- The pin on which a vehicle's front caster beam swings, 3° each way. It turns with the beam.
- Datum: the beam's rear face.
- Beam: 12 mm plate as rolled, bore 25 H7, four M6 threads on a 44 mm circle.
- Ahead of the beam: two bronze bushes of 25 mm bore in a fixed block, 48 mm over their flanges.
- End float 0.3 mm, whatever the plate's real thickness. Shim rings, 1.5 mm nominal, are available to set it.
- Worst load: 1,000 N along the floor on a caster 175 mm to one side and 94 mm below the axis, which bends the pin with 200 N m.
- It must come apart for new bushes.
- Dry hall; quantity 100 a year.

Bending sets the diameter. At 25 mm the section modulus is 1,534 mm³, so 200 N m gives 130 MPa, well inside C45. A 16 mm pin would see nearly 500 MPa and yield.

The pin has to turn with the beam, so it is turned in one piece with a 58 x 8 mm flange. Four 6.6 mm holes on the 44 mm circle take screws into the beam. The shank is turned to 24.96 mm h7, at least 0.04 mm under the bushes' 25 mm bore, so it runs freely.

At the far end a circlip keeps the block on. Its groove starts 61.8 mm from the flange: 12 for the beam, 48 for block and bushes, 0.3 float and 1.5 for the shim ring. A thicker or thinner plate is met by picking another ring. The groove lies beyond the bushes, where there is no bending, so its smaller diameter costs nothing. A 1 mm chamfer leads the pin in. It is blackened, which hardly changes the fit.

The part in build123d (millimetres):

```python
"""Beam pin."""

import math
from functools import cache
from build123d import *

BUSH_FLANGE = 2
SHIM_RING_T = 1.5
BEAM_T = 12
BEAM_PIN_D, BEAM_PIN_FLANGE, BEAM_PCD = 25, (58, 8), 44
BEAM_FLOAT = 0.3
BEAM_BLOCK_L = 44
BEAM_GROOVE = -BEAM_T - BEAM_BLOCK_L - 2 * BUSH_FLANGE - BEAM_FLOAT - SHIM_RING_T  # from the pin's flange
CLEAR = {3: 3.4, 4: 4.5, 5: 5.5, 6: 6.6, 8: 9}
CUT = Mode.SUBTRACT
FACING = {"+z": Rot(0, 0, 0), "-z": Rot(180, 0, 0), "+x": Rot(0, 90, 0), "-x": Rot(0, -90, 0), "+y": Rot(-90, 0, 0), "-y": Rot(90, 0, 0)}


def spots(way, level, points=((0, 0),)):
    """Places on a face that looks that way, at that level; points are the other two coordinates."""
    k = "xyz".index(way[1])
    return [Pos(*p[:k], level, *p[k:]) * FACING[way] for p in points]


def ring(pcd, count=4, start=45):
    turns = [math.radians(start + 360 * k / count) for k in range(count)]
    return [(pcd / 2 * math.cos(a), pcd / 2 * math.sin(a)) for a in turns]


def outline(points):
    """A sketch through corners (u, v), or (u, v, radius) where they are rounded."""
    face = Face(Wire.make_polygon([p[:2] for p in points]))
    for u, v, radius in (p for p in points if len(p) == 3):
        face = face.fillet_2d(radius, [face.vertices().sort_by_distance((u, v, 0))[0]])
    return face


def section(points):
    """Half section of a round piece through corners (diameter, z), or (diameter, z, chamfer)."""
    line, corners = [Vector(p[0] / 2, p[1]) for p in points], []
    for k, p in enumerate(points):
        ends = [line[k] + (line[j] - line[k]).normalized() * p[2] for j in (k - 1, (k + 1) % len(line))] if len(p) == 3 else [line[k]]
        corners += [(e.X, e.Y) for e in ends]
    return Plane.XZ * outline(corners)


def holes(d, depth, places):
    with Locations(*places):
        Cylinder(d / 2, depth, align=(Align.CENTER, Align.CENTER, Align.MAX), mode=CUT)


@cache
def make_beam_pin():
    """z = 0 is the beam's rear face, and the shank runs forward, toward -z. Stout, since it also takes the knock of one caster on a step. With a DIN 471 circlip's groove."""
    d, (flange, t), end = BEAM_PIN_D - 0.04, BEAM_PIN_FLANGE, BEAM_GROOVE - 5
    with BuildPart() as p:
        revolve(section([(0, end), (d, end, 1), (d, BEAM_GROOVE - 1.3), (23.9, BEAM_GROOVE - 1.3), (23.9, BEAM_GROOVE), (d, BEAM_GROOVE), (d, 0), (flange, 0), (flange, t, 0.5), (0, t)]))
        holes(CLEAR[6], t, spots("+z", t, ring(BEAM_PCD)))
    return p.part


result = make_beam_pin()
```
